A stretch knee sleeve has a springy stay up each side, and this piece holds one stay against the inside of the cloth, next to the skin. The stay is 10 mm wide, 2 mm thick and 285 mm long, centred on the side seam, 0.3 mm in from the cloth, and runs from 16 to 301 mm above the sleeve's lower edge. It is spiral steel in a woven casing. The casing's ends and this piece's ends are sewn to the padded bindings at the sleeve's two edges, which stop at 16 mm and start again at 301. The cloth's inside radius is 42 mm up to a height of 57 mm, then 45 at 90, 48.5 at 150, 51 at 200, 55.5 at 260 and 57 at 301. The stay must not wander as the knee bends to 135 degrees, and the sleeve stretches by up to 70% round the leg. Sweat and hand washing are normal. We need 40,000 a year.

The piece lies on skin and has to give with the sleeve, so it is a stretch tape, 0.5 mm thick. I heat-set it over a form with the stay's ridge already in it; a flat tape pulled over a 2 mm stay would pinch it and pucker at the edges.

The ridge is 11 mm wide on top, which leaves the 10 mm stay half a millimetre a side while the sleeve is slack. From there the tape slopes back and meets the cloth 9 mm from the centreline. It then lies flat on the cloth out to 13 mm, so each edge has a 4 mm land to sew through without the needle reaching the stay. That makes the tape 26 mm wide.

It runs the stay's full length, 16 to 301 mm, and follows the leg's changing radius, so the same piece serves both sides.

The pocket alone does not keep the stay from wandering on the leg: stretched by 70%, the 11 mm ridge opens to 18.7 mm and leaves the stay over 4 mm a side, and its sewn ends don't hold its middle. So I ask the sleeve's designer to bond the stay's casing to the cloth along its whole length, with hot-melt tape 6 mm wide and 0.2 mm thick, before this piece is sewn over it. The stay's middle then stays on the side seam. The hot-melt tape lies in the 0.3 mm between stay and cloth, so the ridge keeps its height.

The bonds cost some stretch. At the calf the sleeve's air cushions already lock 68 of the cloth's 264 mm, and the two stays' bonds lock 12 more. On a 40 cm calf the other 184 mm must reach 320, which is a stretch of 74% instead of 69%; the knit and this tape take 120%.

CAD program (CadQuery, mm):

```python
"""Pocket. Stretch tape sewn over the stay and the side seam."""

import math
import cadquery as cq

LENGTH = 316
HEM_H, CUFF_Z = 16, 301
BAND_TOP = 57
LEG = [(0, 44), (BAND_TOP, 44), (90, 47), (150, 50.5), (200, 53), (260, 57.5), (CUFF_Z, 59), (LENGTH, 59)]  # z, outer radius
KNIT = 2
STAY_W = 10
STAY_T = 2
STAY_GAP = 0.3  # room for the hot-melt tape, 0.2 thick, that bonds the stay's casing to the cloth
POCKET_W, TAPE = 26, 0.5


def radius(z):
    """The sleeve's outer radius: a smooth curve through LEG that never overshoots."""
    z = min(max(z, 0), LENGTH - 1e-9)
    rates = [(b[1] - a[1]) / (b[0] - a[0]) for a, b in zip(LEG, LEG[1:])]
    slopes = [0, *(2 * p * q / (p + q) if p * q > 0 else 0 for p, q in zip(rates, rates[1:])), 0]
    k = sum(row[0] <= z for row in LEG) - 1
    (z0, r0), (z1, r1) = LEG[k], LEG[k + 1]
    t, h = (z - z0) / (z1 - z0), z1 - z0
    return (1 + 2 * t) * (1 - t) ** 2 * r0 + t * (1 - t) ** 2 * h * slopes[k] + t * t * (3 - 2 * t) * r1 + t * t * (t - 1) * h * slopes[k + 1]


def stations(z0, z1, step=6):
    count = max(round((z1 - z0) / step), 2)
    return [z0 + (z1 - z0) * k / count for k in range(count + 1)]


def pocket_line(z, lift, wide):
    """The line (x, y, z) across a pocket at z: on the knit, over the stay, and on the knit again."""
    knit = lambda y: math.sqrt((radius(z) - KNIT) ** 2 - y * y)
    over, side = radius(z) - KNIT - STAY_GAP - STAY_T, STAY_W / 2
    half = [(knit(wide / 2), wide / 2), (knit(side + 4), side + 4), (over, side + 0.5)]
    return [cq.Vector(x - lift, y, z) for x, y in half + [(x, -y) for x, y in half[::-1]]]


sections = [
    cq.Wire.makePolygon(pocket_line(z, 0, POCKET_W) + pocket_line(z, TAPE, POCKET_W)[::-1], close=True)
    for z in stations(HEM_H, CUFF_Z, 12)
]
pocket = cq.Workplane(obj=cq.Solid.makeLoft(sections))

result = pocket
```
